On the left side of a pool robot, one structure must hold the track's axles and keep the gears in mesh. Datum is the front brush axis at the inner mounting plane. The rear wheel's axis is 310 mm back and 31.5 up, the motor's 266 back and 31.5 up, the rear brush's 340.7 back and level. The wheel turns on a bush of 22 mm bore; both brush shafts run in pairs of 8 x 10 x 7.5 mm bearings. A motor tube, 20.8 mm across at the mounting plane, passes through.

The chassis wall is 23.5 mm inboard, has seats for both brush supports 18 mm inboard, the front one a slot, and a 17.25 mm spigot for the wheel's stub, and takes four 3.5 mm screws in bosses that reach the mounting plane. Foam floats sit between wall and plane. Three screws of the robot's shell, 36, 140 and 210 mm back and 15 to 18 mm inboard, need a 10 mm way for a driver from below. The side cover is held 37 mm outboard by three 3.5 mm screws, and a disc with one 4.2 mm screw keeps the rear wheel on. The track loads each axle with 80 N, 24.5 mm outboard. Lengths of such parts vary by half a millimetre. It works in chlorinated water; 30,000 a year.

Gear centres decide the layout: the wheel's stub, the motor's pilot and the rear brush tube come from one mould, so no joint adds error between them. ASA is moulded as a 2.5 mm plate with everything standing on it.

The stub is 22 mm across with a 17.5 mm bore. At its root, 80 N x 22 mm gives about 3 MPa. The plate is the weak part, as the load would twist it. Two inner ribs, 3 x 17.5 mm, run 80 mm back from the front tube, an outer rib 28.5 mm high overlaps them, and a closed rib ties the stub to the area round the motor.

Each 17 mm tube holds both bearings of a shaft and plugs into the chassis. The screw nearest the rear tube has a round hole; the other three have slots with 0.6 mm of room each way. Rails back both runs of the track.

The driver's way to the front shell screw is too narrow as drawn. The front leg of the rim round the floats starts 40 mm back, 4 mm from the screw's axis at 36 mm, and its draft gives only 0.2 mm more, so a driver on that axis has 8.4 mm instead of 10. The leg must move 1 mm back; the float behind it still has room.

CAD program (build123d, mm):

```python
"""Left frame. x runs toward the nose, y up and z outboard from the inner mounting plane; the front brush axis is at x = 160, y = 41.5. The program draws the right frame first, with x toward the rear and that axis at x = -160, and mirrors it at the end."""

import math
from build123d import *

WALL = 3
THIN = 2.5
DRAFT = 0.6
FAR = 400
SIDES = (1, -1)
UP = (0, 0, 1)
DOWN = (0, 0, -1)
RIGHT = (1, 0, 0)
BACK = (0, 1, 0)
MID = 3.5
MID_PILOT = 2.8
MID_CLEAR = 3.8
MID_BOSS = 7.4
BIG_PILOT = 3.3
BIG_BOSS = 8.4
FRONT_R, REAR_R = 41.5, 73
FRONT, REAR = (-160, FRONT_R), (150, REAR_R)
SPAN = math.dist(FRONT, REAR)
RAKE = math.degrees(math.atan2(REAR[1] - FRONT[1], REAR[0] - FRONT[0]))
TRACK_WEB = 3
RIB_H = 4
COG_H = 2.8
GUIDE_X = 155
GUIDE_PLAY = 0.5
TREAD = RIB_H + TRACK_WEB
MODULE = 2
RING_TEETH = 58
PINION_TEETH = 14
MESH = MODULE * (RING_TEETH - PINION_TEETH) / 2
MOTOR = (REAR[0] - MESH, REAR[1])
BRUSH = (REAR[0] + math.sqrt(MESH**2 - (REAR_R - FRONT_R) ** 2), FRONT_R)  # rear brush
STUB_D = 22
STUB_BORE = 17.5
STUB_L = 34
BUSH_D = 27
SEAT_PLAY = 0.1
SHAFT_D = 8
BEARING_SEAT = 9.92
BEARING_L = 7.5
FRAME_X = 128
FRAME_LAP = 6
TUBE_D, TUBE_X = 17, 105.5  # a tube of the frame holds both bearings of a brush shaft, and plugs into the chassis
RAIL, RAIL_T, RAIL_INSET = (40, SPAN - 42), 2.2, TREAD + COG_H + 1.2  # rails behind both runs of the track, along the line of the axles
POST_END = 165
POSTS = [(70, 0), (200, 22), (200, -22)]  # along and across the line of the axles
FRAME_SCREWS = [(-100, 36), (10, 82), (70, 30), (168, 100)]
FRAME_ROOM = 0.6  # each way; a frame is located at its rear tube, and its front tube and far screws stand in slots that point there
POST_WEBS, WEB_H = [(70, 54), (200, 82)], 28.5  # along the line of the axles, and length; their height
TUBE_RIB_L, TUBE_RIB_PITCH, FRAME_RIB_H = 80, 10, 17.5  # two inner ribs run back from the front tube and lap an outer one
DRIVER_WAY = 10  # between the floats and through the frames' rims and ribs, up to the shell's screws
FLOOR = 14
TUB_X = 101.5
TUB_TOP = 114
NOSE_EAR = 88.5
STUB_RIB = [(154, 83), (92, 108), (78, 108), (78, FLOOR), (88, FLOOR), (156, 65)]  # an inner rib of each side frame, from its stub round the motor's pod
SHELL_SCREWS = [(110, -124, NOSE_EAR, 32), (113, -20, TUB_TOP, 17), (113, 50, TUB_TOP, 27)]  # distance out from the robot's middle, place toward its rear, height of the seat, depth of the core
MOTOR_X = 111
PLATE_T = 2
SEAL_TUBE = 21
POD_END = MOTOR_X + PLATE_T + 2 * WALL


def lean(length, angle=DRAFT):
    return length * math.tan(math.radians(angle))


def polar(r, angle, centre=(0, 0)):
    return centre[0] + r * math.cos(math.radians(angle)), centre[1] + r * math.sin(math.radians(angle))


def facing(at, way):
    return Plane(origin=at, x_dir=BACK if abs(way[0]) == 1 else RIGHT, z_dir=way)


def peg(at, d, length, way=UP, draft=DRAFT):
    """A round boss or core pin, d across at its start, that narrows along way."""
    if not draft:
        return Solid.make_cylinder(d / 2, length, facing(at, way))
    return Solid.make_cone(d / 2, d / 2 - lean(length, draft), length, facing(at, way))


def pad(at, w, h, length, way=UP, r=0, draft=DRAFT):
    """A rectangular boss, rib or pocket, w by h at its start, that narrows along way."""
    with BuildPart() as block:
        with BuildSketch(facing(at, way)):
            RectangleRounded(w, h, r) if r else Rectangle(w, h)
        extrude(amount=length, taper=draft)
    return block.part


def slot(at, toward, d, overall, length, way=UP, draft=DRAFT):
    """An oblong core pin, d by overall at its start, that points toward a place in the same face and narrows along way."""
    with BuildPart() as pin:
        with BuildSketch(Plane(origin=at, x_dir=Vector(toward) - Vector(at), z_dir=way)):
            SlotOverall(overall, d)
        extrude(amount=length, taper=draft)
    return pin.part


def teardrop(inset):
    """The outline round both wheels, inset from the tips of the track's ribs; x runs from the front axle to the rear one."""
    front, rear, edge = FRONT_R - inset, REAR_R - inset, 90 + RAKE
    with BuildSketch() as outline:
        with BuildLine():
            nose = ThreePointArc(polar(front, edge), (-front, 0), polar(front, -edge))
            heel = ThreePointArc(polar(rear, -edge, (SPAN, 0)), (SPAN + rear, 0), polar(rear, edge, (SPAN, 0)))
            Line(nose @ 1, heel @ 0)
            Line(heel @ 1, nose @ 0)
        make_face()
    return outline.sketch


AXLES = Location(FRONT, RAKE)  # lays the line of the axles into a side view


def on_axles(points):
    """Places along and across the line of the axles, as (y, z)."""
    return [tuple((AXLES * Location(p)).position)[:2] for p in points]


def rails():
    """The rails behind both runs of the track, and the rib that ties them."""
    with BuildSketch() as outline:
        add(teardrop(RAIL_INSET))
        with Locations((RAIL[0], 0)):
            Rectangle(RAIL[1] - RAIL[0], FAR, align=(Align.MIN, Align.CENTER), mode=Mode.INTERSECT)
        add(teardrop(RAIL_INSET + RAIL_T) & Location((RAIL[0] + RAIL_T + FAR / 2, 0)) * Face.make_rect(FAR, FAR), mode=Mode.SUBTRACT)
    return outline.sketch


def axle_ribs():
    """The ribs that carry the track's pull from the front tube and the rear stub to the rails."""
    x, y, _, _ = SHELL_SCREWS[0]
    driver_way = pad((y, FRONT_R, x + DRIVER_WAY / 2 - FRAME_X), DRIVER_WAY, FRONT_R, FRAME_RIB_H, DOWN, draft=-30)
    front = [AXLES * pad((TUBE_RIB_L / 2, side * TUBE_RIB_PITCH / 2, 0), TUBE_RIB_L, WALL, FRAME_RIB_H, DOWN) - driver_way for side in SIDES]
    start, end = RAIL[0], POST_WEBS[-1][0]
    outer = AXLES * pad(((start + end) / 2, 0, THIN), end - start, THIN, WEB_H)
    with BuildPart() as rear:
        with BuildSketch():
            Polygon(*STUB_RIB, align=None)
            offset(amount=-THIN, mode=Mode.SUBTRACT)
        extrude(amount=-FRAME_RIB_H, taper=DRAFT)
    return [*front, outer, rear.part]


def bearing_bore(at):
    """The bore of a frame's tube, with a seat at each end."""
    ends = [((*at, THIN), DOWN), ((*at, TUBE_X - FRAME_X), UP)]
    seats = [peg(end, BEARING_SEAT, BEARING_L, way, 0) + peg(end, BEARING_SEAT + 0.8, 0.4, way, 45) for end, way in ends]
    return peg((*at, THIN), SHAFT_D + 1.4, FRAME_X + THIN - TUBE_X, DOWN).fuse(*seats)


def side_frame():
    """The plate behind the right track, laid out as its side view with z outward."""
    reach = FRAME_X - TUB_X - WALL - 0.3
    pod_pilot = SEAL_TUBE - 2 * lean(FRAME_X - POD_END) + SEAT_PLAY  # so this one moulding sets the centres of the ring gear and both pinions
    with BuildPart() as frame:
        extrude(AXLES * teardrop(FRAME_LAP), THIN)
        with BuildSketch():  # rim that closes the float pocket
            Polygon((-120, 66), (-120, FLOOR), (140, FLOOR), (140, FLOOR + THIN), (-120 + THIN, FLOOR + THIN), (-120 + THIN, 66), align=None)
        extrude(amount=-reach, taper=DRAFT)
        extrude(Plane.XY.offset(THIN) * (AXLES * rails()), GUIDE_X - GUIDE_PLAY - FRAME_X - THIN, taper=DRAFT)
        add(axle_ribs())
        add([peg((*at, 0), TUBE_D, FRAME_X - TUBE_X, DOWN) for at in (FRONT, BRUSH)])
        add([peg((*REAR, THIN), STUB_D, STUB_L), peg((*REAR, 0), STUB_D + 0.6, reach, DOWN)])  # the stub runs on inward, onto a spigot of the chassis
        add(peg((*REAR, -reach), STUB_BORE, reach + THIN + STUB_L - WALL) - peg((*REAR, THIN + STUB_L), BIG_BOSS, 16, DOWN), mode=Mode.SUBTRACT)
        add([peg((*at, THIN), MID_BOSS + 0.8, POST_END - FRAME_X - THIN) for at in on_axles(POSTS)])
        add([AXLES * pad((t, 0, THIN), 2.2, length, WEB_H) for t, length in POST_WEBS])
        holes = [bearing_bore(at) for at in (FRONT, BRUSH)]
        holes += [peg((*at, POST_END - FRAME_X), MID_PILOT, 12, DOWN, 0) for at in on_axles(POSTS)]
        holes += [peg((*at, 0), 3.6, POST_END - FRAME_X - 14) for at in on_axles(POSTS)]
        *far, near = FRAME_SCREWS
        holes += [peg((*near, 0), MID_CLEAR, THIN, draft=0), *(slot((*at, 0), (*BRUSH, 0), MID_CLEAR, MID + 2 * FRAME_ROOM, THIN, draft=0) for at in far)]
        holes += [pad((y, FLOOR, -reach), DRIVER_WAY, 3 * THIN, x + DRIVER_WAY / 2 - FRAME_X + reach) for x, y, _, _ in SHELL_SCREWS[1:]]
        holes += [peg((*REAR, -reach), STUB_BORE + 1.2, 0.7, draft=45)]
        holes += [peg((*MOTOR, 0), pod_pilot, THIN, draft=0) + peg((*MOTOR, 0), pod_pilot + 1.4, 0.7, draft=45), peg((*REAR, THIN + STUB_L), BIG_PILOT, 16, DOWN, 0)]
        holes += [peg((REAR[0], REAR[1] + side * (BUSH_D / 2 + 2), 0), 4, THIN, draft=0) for side in SIDES]
        holes += [peg((REAR[0], REAR[1] + side * 6.3, THIN + STUB_L), 3, WALL, DOWN, 0) for side in SIDES]
        add(holes, mode=Mode.SUBTRACT)
    return frame.part


with BuildPart() as frame:
    add(mirror(side_frame(), Plane.YZ, mode=Mode.PRIVATE))

result = frame.part
```
